A welded metal bellows (118 mm bore, 144 mm outside, plies 0.15 mm thick) has air inside and high vacuum outside, and each of its ends must be joined, removably and leak-tight, to a flat metal seat. Six M5 screws come through the seat from behind on a 94 mm circle; one seat has a 79.34 mm boss standing 1.9 mm out of it, the other an 80 mm hub standing 7 mm out, and the same piece should fit both. One seat lies in a 150 mm well, the seats close to 28 mm apart at the end of the stroke, the whole is baked at 120 °C, and with two ends to a unit 120 are needed a year.

The bellows wants a thin edge to weld to, and the screws want depth, so the section is stepped. I turn it from 316L, which welds to the plies and outgasses little.

The weld lip is 0.8 mm thick and 144.6 mm across, just over the bellows' edge. Being thin, it melts evenly with a 0.15 mm ply. Inside the bellows a 116 mm boss rises to 7 mm and gives the M5 threads their length. Two such pieces take 14 of the 28 mm left at the end of the stroke.

The face groove is 2.3 mm deep for a 106 x 3 O-ring, a 23% squeeze. Air is on the inside, so the ring lies on the groove's outer wall. The screw circle is within the O-ring, so the holes can be tapped right through without opening a leak. The 80.2 mm bore centres on the hub and clears the boss.

CAD program (OpenSCAD, mm):

```openscad
// Bellows flange.

$fn = 240;

EDGE = 0.5;
// O-rings to vacuum
VAC_CORD = 3;
VAC_W = 4;
VAC_DEPTH = 2.3;
VAC_SLACK = 2 * (VAC_W - VAC_CORD);  // the air is inside these rings, so they lie on their groove's outer wall
FLANGE_D = 144.6;
FLANGE_BASE_D = 138;
FLANGE_LIP = 2.5;
WELD_LIP_T = 0.8;
FLANGE_BOSS_D = 116;
FLANGE_T = 7;
FLANGE_BORE = 80.2;
FLANGE_CIRCLE = 94;
FLANGE_SCREWS = 6;
FLANGE_SCREW_D = 5;
FLANGE_SEAL_D = 106;
eps = 0.01;

// Half section of a round piece, from its corners [diameter, z].
module section(steps) {
    polygon([for (p = steps) [p[0] / 2, p[1]]]);
}

module band(inner, outer, z, height) {
    translate([inner / 2, z])
        square([(outer - inner) / 2, height]);
}

module vacuum_groove(ring_bore) {
    band(ring_bore - VAC_SLACK, ring_bore + 2 * VAC_CORD, -eps, VAC_DEPTH + eps);
}

// Through holes on a circle of diameter d.
module holes(d, count, hole_d, depth) {
    for (k = [0 : count - 1])
        rotate([0, 0, 360 * k / count])
            translate([d / 2, 0, -eps])
                cylinder(d = hole_d, h = depth + 2 * eps);
}

module flange() {
    difference() {
        rotate_extrude()
            difference() {
                section([
                    [FLANGE_BORE + 2 * EDGE, 0],
                    [FLANGE_BASE_D, 0],
                    [FLANGE_BASE_D, FLANGE_LIP - WELD_LIP_T],
                    [FLANGE_D, FLANGE_LIP - WELD_LIP_T],
                    [FLANGE_D, FLANGE_LIP],
                    [FLANGE_BOSS_D, FLANGE_LIP],
                    [FLANGE_BOSS_D, FLANGE_T - EDGE],
                    [FLANGE_BOSS_D - 2 * EDGE, FLANGE_T],
                    [FLANGE_BORE, FLANGE_T],
                    [FLANGE_BORE, EDGE]
                ]);
                vacuum_groove(FLANGE_SEAL_D);
            }
        holes(FLANGE_CIRCLE, FLANGE_SCREWS, FLANGE_SCREW_D, FLANGE_T);
    }
}

flange();
```
